- Joins an electric hand to a prosthetic wrist, and lets the hand's lead pass through.
- Wrist side: a nut of 303 stainless steel, tapped 1/2-20 UNF, 23 mm long. The hand's face must pull up against it.
- Hand side: an aluminium plate 6.5 mm thick with a 13 mm bore. The stud must stay square and must not pull out.
- A coaxial plug is bonded in the free end; its body is 7.9 mm in diameter and 14 mm long. Behind it runs a twin lead, 2.4 mm wide.
- Load: 50 N across the hand, 85 mm from the wrist face.
- Sweat reaches the thread, and hands are changed often.
- Yearly need: 300.

Thread, seat and bore must share one axis, so the stud is turned from bar, in 304 because sweat reaches it. The nut is stainless too, and run dry the two can gall and seize, so the thread needs a film of anti-seize grease, renewed when hands are changed.

The threaded end projects 23 mm, the full length of the nut. Next to the plate a relief 2.5 mm long and 11 mm in diameter lets the thread run out, so the hand's face can seat. The bending moment there is 50 × 85 = 4.25 N m. With the 6.5 mm bore the section modulus is 115 mm³, which gives 37 MPa.

A 13.03 mm seat presses into the plate's bore over its whole thickness and keeps the stud square. A 16 mm head, 1.5 mm thick, lies on the hand's side of the plate, so a pull on the hand goes into the head and not into the press fit.

The 6.5 mm bore passes the lead. From the tip it is opened to 8 mm for 14 mm, which leaves a 0.05 mm bond line round the plug and about 1.6 mm of steel under the thread.

CAD program (build123d, mm):

```python
"""Stud. Hollow, for the hand's lead; its tip carries the coaxial plug. z runs into the hand, and the wrist face is at z = -1.5."""

from build123d import *

PRESS = 0.03
LEAD_IN = 0.3
INSERT_START = 242
INSERT_NOSE = 265
STUD_D = 12.7
STUD_L = INSERT_NOSE - INSERT_START
STUD_BORE, STUD_SEAT_D, STUD_HEAD_D, STUD_HEAD_T = 6.5, 13, 16, 1.5
STUD_RELIEF_D, STUD_RELIEF = 11, 2.5
PLATE_HUB = 1.5
PLATE_T = 5
GRIP_SEAT_D, GRIP_L = 8, 14


def section(*points):
    """Half a turned section, from (radius, z) corners; a third number rounds a corner."""
    face = Face(Wire.make_polygon([(r, z, 0) for r, z, *_ in points]))
    for r, z, rounding in (point for point in points if len(point) > 2):
        face = face.fillet_2d(rounding, [face.vertices().sort_by_distance((r, z, 0))[0]])
    return Plane.XZ * face


tip, relief = -PLATE_HUB - STUD_L, -PLATE_HUB - STUD_RELIEF
with BuildPart() as stud:
    revolve(section((STUD_BORE / 2, tip), (STUD_D / 2 - 0.9, tip), (STUD_D / 2, tip + 0.9), (STUD_D / 2, relief), (STUD_RELIEF_D / 2, relief), (STUD_RELIEF_D / 2, -PLATE_HUB),
                    ((STUD_SEAT_D + PRESS) / 2 - LEAD_IN, -PLATE_HUB), ((STUD_SEAT_D + PRESS) / 2, -PLATE_HUB + LEAD_IN), ((STUD_SEAT_D + PRESS) / 2, PLATE_T),
                    (STUD_HEAD_D / 2, PLATE_T), (STUD_HEAD_D / 2, PLATE_T + STUD_HEAD_T), (STUD_BORE / 2, PLATE_T + STUD_HEAD_T)), Axis.Z)
    with Locations(Location((0, 0, tip), (180, 0, 0))):
        CounterSinkHole(GRIP_SEAT_D / 2, GRIP_SEAT_D / 2 + LEAD_IN, GRIP_L, 90)

result = stud.part
```
